A 170 kg battery slides into the back of a driverless truck between side guides, up to a wall in front. Something must hold it from sliding back out, and a fitter must be able to undo it from behind.

The datum is the corner where the battery's rear face meets the deck, at mid-width.
- Battery face: two M10 threads, 18 mm deep, 35 mm up and 55 mm either side of the middle.
- Deck: two M10 threads, 35 mm behind the face and 110 mm either side.
- A cover closes the bay 80 mm behind the face.

Design for 1 g backwards, 1.7 kN, as the truck also travels on lorries. Forty a year, in a dry bay.

Two faces at right angles with two threads in each call for a piece of angle. Standard 60 × 60 × 6 mm S235 angle is sawn and drilled, with no folding or welding.

It is 280 mm long, so the centres of the deck holes lie 30 mm from its ends. The 60 mm leg ends 20 mm short of the cover.

The four 11 mm holes lie 35 mm from the corner. The battery's are closer together than the deck's, so no screw head stands in front of another and a key reaches all four from behind.

A 1.7 kN pull acts 29 mm above the deck leg and bends the upright leg with 49 N m. Over 280 mm of 6 mm steel that is 29 MPa.

The part in build123d (millimetres):

```python
"""Battery bracket, drawn on its side from the datum corner: x points backwards, y up from the deck and z along the corner."""

from build123d import *

CLEAR = {3: 3.4, 4: 4.5, 5: 5.5, 6: 6.6, 8: 9, 10: 11, 12: 13.5, 16: 17.5, 20: 22, 22: 22.5}
BRACKET, BRACKET_SCREWS, BRACKET_HOLE = 60, (-110, 110), 35
ADD, CUT = Mode.ADD, Mode.SUBTRACT
UP = (0, 0, 1)
AFT = (1, 0, 0)
FAR = (0, 1, 0)


def polygon(corners, ease=fillet):
    """A sketch through corners (x, y) or (x, y, size); size rounds or chamfers that corner."""
    points = [c[:2] for c in corners]
    area = sum(a[0] * b[1] - b[0] * a[1] for a, b in zip(points, points[1:] + points[:1]))
    with BuildSketch() as sketch:
        Polygon(*(points if area > 0 else points[::-1]), align=None)
        for x, y, size in (c for c in corners if len(c) > 2):
            ease(sketch.vertices().sort_by_distance((x, y, 0))[0], size)
    return sketch.sketch


def outline(*corners, mode=ADD):
    add(polygon(corners), mode=mode)


def boss(d, length, points=((0, 0, 0),), way=UP, mode=ADD):
    with Locations(*(Location(Plane(origin=p, z_dir=way)) for p in points)):
        Cylinder(d / 2, length, align=(Align.CENTER, Align.CENTER, Align.MIN), mode=mode)


def drill(d, depth, points=((0, 0, 0),), way=UP):
    boss(d, depth, points, way, CUT)


with BuildPart() as part:
    with BuildSketch():
        outline((0, 0), (BRACKET, 0), (BRACKET, 6), (6, 6), (6, BRACKET), (0, BRACKET))
    extrude(amount=140, both=True)
    drill(CLEAR[10], 6, [(BRACKET_HOLE, 0, z) for z in BRACKET_SCREWS], FAR)
    drill(CLEAR[10], 6, [(0, BRACKET_HOLE, z / 2) for z in BRACKET_SCREWS], AFT)

result = part.part
```
